A pushrod moves a wooden control surface through this lever, which is glued on top. Datum: middle of its base on the surface; x outboard, y aft, z up, in mm.

- Pushrod: 1.8 wire whose cranked end passes sideways through an eye at y −16, z 30. The crank's straight part is short, and its bends have a 0.9 inner radius.
- The rod runs 12° off the line of flight. The hinge is swept 21°, so the crank rocks in the eye as the surface turns 25° each way.
- Play between wire and eye: at most 0.3.
- The surface is 2.6 thick here, with two 2.5 holes at x ±6. A backing plate 1.5 thick lies beneath.
- Rod force: up to 19 N either way when the servo stalls.
- The same part must serve left and right wings.
- 300 a year.

The pull comes partly from the side, so the lever needs strength in two directions. It is sintered in PA12, which is about as strong across its layers as along them and needs no mould for 300 pieces.

A 2 mm blade leans forward to the eye. At its foot it is 11 mm long, so 19 N at 28 mm gives 19 × 28 / 40 mm³ = 13 MPa. Side ribs, 11 mm wide at the foot and tapering to the eye, take the sideways part of the force. The shape is symmetrical about the blade, so it fits both wings.

The eye is 2.05 mm, 0.25 mm over the wire. Its mouths are rounded to 0.9 mm, which matches the wire's bends and lets the crank rock.

The 19 × 10 mm base, with a 2 mm point at its rear, has two 2.3 mm pegs, 4.3 mm long, enough to pass through the wood and the backing plate.

The model, in build123d:

```python
"""Horn. Origin under the middle of its base."""

from build123d import *

LEAD_IN = 0.3
HORN_Y = 380
HORN_W = 19
HORN_L = 10
HORN_PEAK = 2
HORN_BASE_T = 2
HORN_RIB_W = 11
EYE_Y, EYE_R, BLADE_T = 364, 3.2, 2
EYE_H = 30  # the elevon turns 0.6 degrees for each of the servo
EYE_D, EYE_MOUTH_R = 2.05, 0.9  # rounded like a chain's link, so that the rod's crank can rock as the swept hinge turns
PEG_D = 2.3
PEG_L = 4.3
PEG_PITCH = 12
TOP = (Align.CENTER, Align.CENTER, Align.MAX)


def rims(part, d):
    """The round edges of that diameter."""
    return part.edges().filter_by(GeomType.CIRCLE).filter_by(lambda edge: abs(2 * edge.radius - d) < 1e-3)


HORN_BASE = [(-HORN_W / 2, -HORN_L / 2), (HORN_W / 2, -HORN_L / 2), (HORN_W / 2, HORN_L / 2), (0, HORN_L / 2 + HORN_PEAK), (-HORN_W / 2, HORN_L / 2)]

eye = (EYE_Y - HORN_Y, EYE_H)
root = Vector(0, 0, HORN_BASE_T / 2)
lean = Vector(0, *eye) - root
with BuildPart() as horn:
    with BuildSketch():
        Polygon(*HORN_BASE, align=None)
    extrude(amount=HORN_BASE_T)
    with BuildSketch(Plane.YZ):
        with BuildLine():
            nose = CenterArc(eye, EYE_R, 45, 160)
            Polyline(nose @ 1, (-HORN_L / 2, HORN_BASE_T), (HORN_L / 2 + 1, HORN_BASE_T), nose @ 0)
        make_face()
    extrude(amount=BLADE_T / 2, both=True)
    # Side ribs, leaning with the blade
    with BuildSketch(Plane(root, x_dir=(1, 0, 0), z_dir=Vector(1, 0, 0).cross(lean))):
        Polygon((-HORN_RIB_W / 2, 0), (HORN_RIB_W / 2, 0), (0, lean.length), align=None)
    extrude(amount=BLADE_T / 2, both=True)
    with Locations((0, *eye)):
        Cylinder(EYE_D / 2, BLADE_T, rotation=(0, 90, 0), mode=Mode.SUBTRACT)
    fillet(rims(horn, EYE_D), EYE_MOUTH_R)
    # Pegs through the elevon
    with GridLocations(PEG_PITCH, 0, 2, 1):
        Cylinder(PEG_D / 2, PEG_L, align=TOP)
    chamfer(horn.edges().group_by(Axis.Z)[0], LEAD_IN)

result = horn.part
```
